On a welding robot's turret, this part holds a wire spool with its hub and guards, 17.5 kg in all, whose weight acts 96 mm in front of the hub's mounting face; 200 are needed a year, for a dusty workshop. Seen from the spool's side, and measured from the middle one of three M8 threads that stand 40 apart in a row on the turret's level pad, the hub's face lies 46 in front and its axis 78 to the left and 227 up, with three M8 threads on a 44 circle, one of them straight below. On the same face a wire inlet post is held by two M5 threads 13 apart, centred 31.4 left and 386.2 up on a line that falls to the right at 50°, and on the back a swivelling hose guide has two M5 threads 15 above and below a point 6 left and 227 up.

All these faces are either level or upright, so one plate with one bend joins them. I cut it by laser from 6 mm S235 and bend the foot back, away from the spool, with an inside radius of 8.

The spool's 172 N act 96 in front of the plate, which makes 16.5 N m. At the bend the plate is 136 wide, so the stress is 16,500 / (136 × 6² / 6) = 20 MPa. Behind the bend the pad bears the foot. Even if it didn't, the lever would grow to 142 at the row of foot screws, where the holes take 27 off the width, and that gives 37 MPa. That leaves room for the turret's jerks.

Above the foot the outline leans left to the hub, and a narrow arm, 36 wide at its end, goes on up to the wire inlet, which carries almost nothing. The plate is too long for the tumbler, so its edges are brushed, with a break of 0.25, before it is powder coated.

The model, in build123d:

```python
"""Spool bracket, in the robot's coordinates: seen from the spool's side, x points right, y to the back and z up.

The middle one of the turret's three M8 threads is at (-40, -132, 293).
"""

import math
from collections import namedtuple
from build123d import *

X, Y, Z = Vector(1, 0, 0), Vector(0, 1, 0), Vector(0, 0, 1)
CUT = Mode.SUBTRACT
Holes = namedtuple("Holes", "points way d depth kind head", defaults=("drill", None))


def ring(centre, way, diameter, count, start=0):
    """Points spaced evenly on a circle."""
    plane = facing(way, centre)
    return [plane.from_local_coords(polar(diameter / 2, start + k * 360 / count)) for k in range(count)]


def facing(way, at=(0, 0, 0)):
    return Plane(at, x_dir=Y if abs(way.X) > 0.7 else X - way * way.X, z_dir=way)


def polar(radius, angle):
    return radius * math.cos(math.radians(angle)), radius * math.sin(math.radians(angle))


def over(holes, grip, head=None):
    """The clearance holes in a piece of that thickness which lies on the tapped holes."""
    return Holes([p + holes.way * grip for p in holes.points], holes.way, CLEARANCE[holes.d], grip, "drill", head)


def seen_from(place, holes):
    """The same holes in the coordinates of a piece that stands at place."""
    plane = Plane(place)
    way = plane.to_local_coords(plane.origin + holes.way)
    return holes._replace(points=[plane.to_local_coords(p) for p in holes.points], way=way)


def carried(place, holes):
    """The holes of a piece that stands at place, in the coordinates round it."""
    return seen_from(place.inverse(), holes)


PITCH = {3: 0.5, 4: 0.7, 5: 0.8, 6: 1, 8: 1.25, 10: 1.5, 12: 1.75, 16: 2, 20: 2.5}
CLEARANCE = {3: 3.4, 4: 4.5, 5: 5.5, 6: 6.6, 8: 9, 10: 11, 12: 13.5, 16: 18}
DRILL_POINT, MARK_POINT = 140, 118
RUN_OUT = 3  # pitches drilled past a blind thread
BRUSHED = 0.25
PAD_Z = 293
SPOOL_FOOT_TAPS = Holes([Vector(x, -132, PAD_Z) for x in (-80, -40, 0)], Z, 8, 14, "blind tap")
SPOOL_X = -118
SPOOL_Z = 520
BRACKET_Y, BRACKET_T, BRACKET_FOOT = -178, 6, 66
WINDING_R = 92
INLET_UP, INLET_HEADING = 138, 40  # the inlet post stands on the plate, this far along the winding's tangent that rises at this angle
INLET_AT = Rot(0, 0, INLET_HEADING - 90) * Pos(-WINDING_R, INLET_UP, 0)
INLET_TAPS = Holes([Vector(x, 0, 0) for x in (-6.5, 6.5)], -Z, 5, 10, "blind tap")
GLIDE_X = -46
GLIDE_Z = 520
GLIDE_AT = facing(Y, (GLIDE_X, BRACKET_Y + BRACKET_T, GLIDE_Z)).location
GLIDE_TAPS = Holes([Vector(0, y, 0) for y in (-15, 15)], -Z, 5, 8, "blind tap")
SPOOL_AT = facing(-Y, (SPOOL_X, BRACKET_Y, SPOOL_Z)).location
SPINDLE_TAPS = Holes(ring((0, 0, 0), -Z, 44, 3, 90), -Z, 8, 16, "blind tap")


def turned(profile, on=Plane.XY, mode=Mode.ADD):
    """Revolves a profile of (radius, height) about the plane's normal; a third number rounds that corner."""
    with BuildSketch(Plane(on.origin, on.x_dir, -on.y_dir)) as half:
        Polygon(*(p[:2] for p in profile), align=None)
        for r, z, blend in (p for p in profile if len(p) > 2):
            fillet(half.vertices().sort_by_distance((r, z, 0))[0], blend)
    return revolve(half.sketch, Axis(on.origin, on.z_dir), mode=mode)


def tap_drill(d, pitch=None):
    return round(d - (pitch or PITCH[d]) + 0.01, 1)


def drilled_depth(holes):
    """How deep the drill's full diameter goes."""
    return holes.depth + {"blind tap": RUN_OUT * PITCH.get(holes.d, 1), "blind ream": 1.5}.get(holes.kind, 0)


def drill(*patterns):
    tools = []
    for holes in patterns:
        r, deep = holes.d / 2, drilled_depth(holes)
        core = {"blind tap": tap_drill(holes.d, PITCH.get(holes.d, 1)) / 2, "blind ream": r - 0.1}.get(holes.kind, r)
        point = core / math.tan(math.radians((MARK_POINT if "mark" in holes.kind else DRILL_POINT) / 2)) if holes.kind.startswith("blind") else 0
        mouth = [(holes.head[0] / 2, 1), (holes.head[0] / 2, -holes.head[1]), (r, -holes.head[1])] if holes.head else [(r, 1)]
        end = [(r, -holes.depth), (core, -holes.depth), (core, -deep)] if core < r else [(r, -deep - (not point))]
        with BuildPart(mode=Mode.PRIVATE) as tool:
            turned([(0, 1), *mouth, *end, (0, end[-1][1] - point)])
        tools += [facing(holes.way, p) * tool.part for p in holes.points]
    add(tools, mode=CUT)


def outline(points, radius=0):
    with BuildSketch() as shape:
        Polygon(*points, align=None)
        if radius:
            fillet(shape.vertices(), radius)
    return shape.sketch


def prism(shape, on, start, end, taper=0, mode=Mode.ADD):
    """Extrudes a sketch along the plane's normal; with a taper it narrows toward the end."""
    face = (on.offset(start) * shape).face()
    way = on.z_dir * math.copysign(1, end - start)
    return extrude(face if face.normal_at().dot(way) > 0 else -face, abs(end - start), taper=taper, mode=mode)


def bent(path, t, radius=None):
    """The section of a bent sheet: its thickness lies to the left of the path."""
    path, radius = [Vector(p) for p in path], radius or t
    ways = [(b - a).normalized() for a, b in zip(path, path[1:])]
    lefts = [Z.cross(w) for w in ways]
    mitres = [lefts[0], *((a + b) / (1 + a.dot(b)) for a, b in zip(lefts, lefts[1:])), lefts[-1]]
    other = [p + m * t for p, m in zip(path, mitres)]
    with BuildSketch() as shape:
        Polygon(*path, *other[::-1], align=None)
        for k in range(1, len(path) - 1):
            inner, outer = (other[k], path[k]) if ways[k - 1].cross(ways[k]).Z > 0 else (path[k], other[k])
            fillet(shape.vertices().sort_by_distance(inner)[0], radius)
            fillet(shape.vertices().sort_by_distance(outer)[0], radius + t)
    return shape.sketch


def brush(part, size):
    """Breaks the square edges of a sheet piece that the tumbler can't take."""
    def turn(edge):
        a, b = (face.normal_at(edge @ 0.5) for face in part.faces() if edge in face.edges())
        return a.get_angle(b)

    if size:
        chamfer([edge for edge in part.edges() if turn(edge) > 60], size)


edge_break = BRUSHED

inlet = (SPOOL_AT * INLET_AT).position
side = [(-100, PAD_Z - 20), (36, PAD_Z - 20), (36, PAD_Z + 76), (GLIDE_X + 30, SPOOL_Z + 10), (inlet.X + 17, inlet.Z + 16), (inlet.X - 19, inlet.Z + 16),
        (inlet.X - 36, SPOOL_Z + 44), (SPOOL_X - 52, SPOOL_Z + 44), (-100, PAD_Z + 50)]
with BuildPart() as bracket:
    prism(bent([(BRACKET_Y, inlet.Z + 20), (BRACKET_Y, PAD_Z), (BRACKET_Y + BRACKET_FOOT, PAD_Z)], BRACKET_T, 8), facing(X), -200, 100)
    prism(outline(side, 12), Plane.XZ, 0, 300, mode=Mode.INTERSECT)
    brush(bracket.part, edge_break)
    drill(over(SPOOL_FOOT_TAPS, BRACKET_T), *(carried(place, over(taps, BRACKET_T)) for place, taps in ((SPOOL_AT, SPINDLE_TAPS), (SPOOL_AT * INLET_AT, INLET_TAPS), (GLIDE_AT, GLIDE_TAPS))))

result = bracket.part
```
